A fitter cranks a circuit breaker in and out of its cradle. The crank turns this screw, which moves a nut in a sliding rack.

Distances run to the rear from the front bearing's thrust face:
- Two plain bushes, bore 12, in one block. Thrust faces at 0 and 22; a bought M12 lock nut bears on the rear one.
- The rack's thread is M12 x 1.75 and 20 long. It travels from 55-75 to 84.6-104.6.
- Racking in, the screw pulls the rack towards the front with up to 3.0 kN. Torque: 7.2 N m.
- The rack must stay where it is left.
- The crank has a 10 mm hexagon end and comes from the front, through a 22 mm hole at -4 to -1.5.
- Free length: -36 to 130.
- 2,000 a year, greased, indoors.

The screw has to take the crank, carry thrust both ways and hold its position. I turn it in one piece from C45, 134 long.

The head is 18 in diameter and 25 long. It passes the 22 mm hole and bears on the front thrust face, which takes the heavy pull of racking in. A socket 10.2 across flats and 14 deep is broached in it; the wall at the corners is still 3.1. The hole is drilled 3 deeper, as room for the broach's chips.

A journal of 11.95 runs in the bushes. The M12 thread starts just ahead of the rear thrust face, so the lock nut can run home, and it reaches 109 for the rack's last position. The thread's lead angle is about 3°, less than its friction angle, so it does not run back. In the core, 3.0 kN gives about 39 MPa, which leaves ample margin.

The part in build123d (millimetres):

```python
"""Racking screw, along z to the rear from the front end of its head; the front thrust face lies at z = 25. SCREW_Y and BLOCK_Y count from a point 15 ahead of that face."""

import math
from build123d import *

def polar(centre, radius, angle):
    return (centre[0] + radius * math.cos(math.radians(angle)), centre[1] + radius * math.sin(math.radians(angle)))


O = (0, 0)
RUN = 0.05  # off a shaft that turns
SCREW_Y, BLOCK_Y, SOCKET_HEX, SOCKET_DEPTH = (-10, 124), (16, 36), 10.2, 14  # for a hexagon of 10


def outline(points):
    """A face through corners (u, v) or (u, v, radius)."""
    corners = []
    for before, here, after in zip([points[-1], *points], points, [*points[1:], points[0]]):
        at, radius = Vector(*here[:2]), here[2] if len(here) > 2 else 0
        if radius:
            a, b = (Vector(*before[:2]) - at).normalized(), (Vector(*after[:2]) - at).normalized()
            half = math.acos(a.dot(b)) / 2
            run = radius / math.tan(half)
            corners.append([at + a * run, at + (a + b).normalized() * (radius / math.sin(half) - radius), at + b * run])
        else:
            corners.append([at])
    edges = []
    for corner, following in zip(corners, [*corners[1:], corners[0]]):
        if len(corner) == 3:
            edges.append(Edge.make_three_point_arc(*corner))
        if (following[0] - corner[-1]).length > 1e-6:
            edges.append(Edge.make_line(corner[-1], following[0]))
    return face_of(edges)


def face_of(edges):
    face = Face(Wire(edges))
    return face if face.normal_at().Z > 0 else -face


def disc(centre, d):
    return face_of([Edge.make_circle(d / 2, Plane((*centre, 0)))])


def hexagon(across, centre=O):
    return outline([polar(centre, across / math.sqrt(3), 60 * k) for k in range(6)])


def stepped(*steps, start=0, edge=0.3):
    """Half the section of a turned piece along z, from steps (diameter, length), with both ends chamfered."""
    points, z = [], start
    for d, length in steps:
        points += [(d / 2, z), (d / 2, z + length)]
        z += length
    first, last = points[0][0], points[-1][0]
    return Plane.XZ * outline([(0, start), (first - edge, start), (first, start + edge), *points[1:-1], (last, z - edge), (last - edge, z), (0, z)])


def pad(axis, faces, start, end, draft=0, mode=Mode.ADD, radius=0):
    """Extrudes a face, or several, from start to end along x (sketch in y, z), y (x, z) or z (x, y); with draft they narrow on the way, and a radius rounds the far end."""
    plane = {"x": Plane.YZ, "y": Plane.XZ, "z": Plane.XY}[axis]
    if axis == "y":
        start, end = -start, -end
    solids = []
    for face in faces if isinstance(faces, list) else [faces]:
        reach = face.normal_at() * abs(end - start)
        solid = Solid.extrude_taper(face, reach, draft) if draft else Solid.extrude(face, reach)
        if (solid.center().Z < 0) != (end < start):
            solid = solid.mirror(Plane.XY)
        if radius:
            solid = solid.fillet(radius, max(solid.faces(), key=lambda side: abs(side.center().Z)).edges())
        solids.append(plane.offset(start).from_local_coords(solid))
    add(solids, mode=mode)


def pocket(axis, faces, start, end, draft=0, radius=0):
    pad(axis, faces, start, end, draft, Mode.SUBTRACT, radius)


def drill(axis, d, centres, start, end):
    pocket(axis, [disc(centre, d) for centre in centres], start, end)


def span(pair):
    return pair[1] - pair[0]


head = BLOCK_Y[0] - 1 - SCREW_Y[0]
with BuildPart() as screw:
    revolve(stepped((18, head), (12 - RUN, span(BLOCK_Y)), (12, SCREW_Y[1] - BLOCK_Y[1] + 1), edge=0.8), Axis.Z)
    drill("z", SOCKET_HEX, [O], 0, SOCKET_DEPTH + 3)
    pocket("z", hexagon(SOCKET_HEX), 0, SOCKET_DEPTH)

result = screw.part
```
